- A hollow journal on the side of a robot's elbow. It carries the elbow's second bearing, and the wire harness passes through it.
- Datum: the elbow's flat side face, on the joint axis; outward is positive.
- Elbow: a bored seat 72 mm across and 3.5 mm deep, open in the middle to 52 mm. Six M3 threads on a 62 mm circle in its floor.
- Bearing: 40 mm bore, 52 outside, 7 wide, standing from +2 to +9 mm. Its inner ring must not creep.
- The upper arm's cheek swings past at +1.5 mm, so nothing outside the bearing may reach that far.
- The journal must run true to the seat, since a reducer on the same axis has its own bearing.
- Radial load: up to 0.8 kN when the robot swings at full torque.
- The harness needs a smooth hole of at least 30 mm.
- Yearly need: 1,500.

Everything here is round and must be concentric, so the part is turned from C45. Pilot and journal are then ground in one holding.

- **Flange:** 3.5 mm thick and 71.98 mm across. It fills the seat, finishes flush with the elbow and locates with 0.02 mm of play.
- **Screws:** six countersunk M3. Their heads lie flush, because the cheek passes only 1.5 mm away.
- **Journal:** 40.012 mm, a light press in the bearing, set with retaining compound so that the ring can't creep. A 43 mm shoulder, 2 mm high, places the bearing.
- **Bore:** 34 mm. It gives the harness more than its 30 and leaves a 3 mm wall. At 0.8 kN and a 5.5 mm lever the tube sees 4,400 / 3,000 = 1.5 N/mm², so strength doesn't limit the bore.
- **Edges:** 1 mm chamfers at both mouths, where the wires turn.

Blackening adds only about a micron, so the ground fits hold.

The part in OpenSCAD (millimetres):

```openscad
// J3 stub.

$fn = 180;

LEAD_IN = 0.5;
// the bearing's press on its k5 journal, and the flange's play in the elbow's seat
RING_PRESS = 0.012;
RING_SLIDE = 0.02;
CLEAR = 3.4;  // M3, ISO 273, medium
SUNK_HEAD = 2.24;  // ISO 10642, in diameters

SMALL_BEARING = [40, 52, 7];
J3_BEARING_X = -48;
LIMB_HALF = 46;
J3_STUB_FLANGE = [72, 3.5];

pilot = (J3_STUB_FLANGE[0] - RING_SLIDE) / 2;
foot = -J3_STUB_FLANGE[1];
journal = (SMALL_BEARING[0] + RING_PRESS) / 2;
shoulder = -J3_BEARING_X - LIMB_HALF;
end = shoulder + SMALL_BEARING[2];
bore = 34 / 2;
inner_chamfer = 1;

screw = 3;
screw_pcd = 62;
screw_count = 6;
screw_depth = 4;
eps = 0.01;

module bolt_circle(pcd, count) {
    for (k = [0 : count - 1])
        rotate([0, 0, 360 * k / count])
            translate([pcd / 2, 0, 0])
                children();
}

// A countersunk clearance hole, down from z = 0
module sink(size, clear, depth) {
    head = SUNK_HEAD * size / 2;
    r = clear / 2;
    rotate_extrude()
        polygon([[0, eps], [head, eps], [head, 0], [r, r - head], [r, -depth], [0, -depth]]);
}

module stub_profile() {
    polygon([
        [bore + inner_chamfer, foot],
        [pilot - 0.3, foot],
        [pilot, foot + 0.3],
        [pilot, 0],
        [journal + 1.5, 0],
        [journal + 1.5, shoulder],
        [journal, shoulder],
        [journal, end - LEAD_IN],
        [journal - LEAD_IN, end],
        [bore + 1, end],
        [bore, end - 1],
        [bore, foot + inner_chamfer]
    ]);
}

difference() {
    rotate_extrude() stub_profile();
    bolt_circle(screw_pcd, screw_count) sink(screw, CLEAR, screw_depth);
}
```
